Two of these, front and rear, make the upper crossbeam of a bench press. The beam holds the posts apart against leaning straps and carries a guide for the press rod.

Datum is the line of the two M12 post bolts, 308 mm apart, and the posts' inner face, which the rail lies against. The guide plate sits 15 mm above the bolt line. One M10 bolt holds it to each rail, midway between the posts and 15 mm in from their face. The 20 mm rod runs on the centreline, its axis 37 mm in from that face. Ties and 18 mm spacer tubes on the M12 bolts join the two rails permanently; both are cut to suit.

The posts' side legs are 340 mm apart inside. At full stroke a plate comes down to 43 mm above the bolt line with the jack's extension screw home. The screw runs out by up to 60 mm, and with over 17 mm of it out the plate can reach the guide's bolt heads. Each rail is squeezed endwise by up to 2.9 kN. Yearly need: 8,000, for damp workshops.

One face has to meet the posts and another, square to it, has to carry the guide. A stock angle gives both, sawn to 328 mm and drilled in a jig. The posts are 40 x 40 x 4 mm angles with a 6 mm root radius, and the rail's ends stop where that begins, still 1 mm past the spacer tubes. At 332 mm they would reach 2 mm onto the radius and ride about 0.3 mm off the posts' face. S235 is enough and welds well to the ties and spacers; the beam is powder coated afterwards.

The size is 25 x 25 x 3 mm. A wider flat leg would run into the rod: 25 mm ends 12 mm from its axis, 2 mm clear of its surface. The squeeze of 2.9 kN on 141 mm² is a mean of only 21 MPa. The bolts push off the section's centre, which brings the lower edge to about 70 MPa, still well below yield.

The 13 mm post holes lie 15 mm below the flat leg's face, which puts the guide at its height. A single 11 mm hole halfway along the flat leg takes the guide's bolt. The flat leg only steadies the guide. It is not meant to stop the plate if that is pumped down onto it. The beam yields there at about 5 kN at best, and the jack gives 53 kN, so the front rail carries a warning: "Stop pumping before the plate reaches the guide." It is an oil-proof label of 200 x 20 mm, stuck on after coating, on the outer face of the upright leg, which is open for 268 mm between the posts. The label can't stop the plate, and pumping on regardless still bends the beam.

The model, in CadQuery:

```python
"""Upper rail, drawn upside down: the flat leg is at the bottom here and on top in the press.

The origin is midway along the heel; the bolt line is at z = 15 and the posts' face at y = 0.
"""

import cadquery as cq

METRIC = {6: (6.6, 10, 4, 5.2, 6.4, 12, 1.6), 10: (11, 16, 6.4, 8.4, 10.5, 20, 2), 12: (13, 18, 7.5, 10.8, 13, 24, 2.5)}
clear = {size: row[0] for size, row in METRIC.items()}
post_t = 4
post_x = 154
post_y = 41
rail_len, rail_leg, rail_t, rail_bolt = 328, 25, 3, 15  # the ends stop where the posts' root radius begins
rail_y = post_y - post_t
guide_bolt_y = 22


def angle_bar(plane, leg, wall, length):
    """Stock angle with its heel on the plane's z axis."""
    return (
        plane.polyline([(0, 0), (leg, 0), (leg, wall), (wall, wall), (wall, leg), (0, leg)])
        .close()
        .extrude(length)
    )


def cross_holes(plane, d, *places):
    """Through holes square to a plane of the piece in hand."""
    return cq.Workplane(plane).pushPoints(places).circle(d / 2).extrude(100, both=True)


bolt = 12

rail = (
    angle_bar(cq.Workplane("YZ").workplane(offset=-rail_len / 2), rail_leg, rail_t, rail_len)
    .cut(cross_holes("XZ", clear[bolt], (-post_x, rail_bolt), (post_x, rail_bolt)))
    .cut(cross_holes("XY", clear[10], (0, rail_y - guide_bolt_y)))
)

result = rail
```
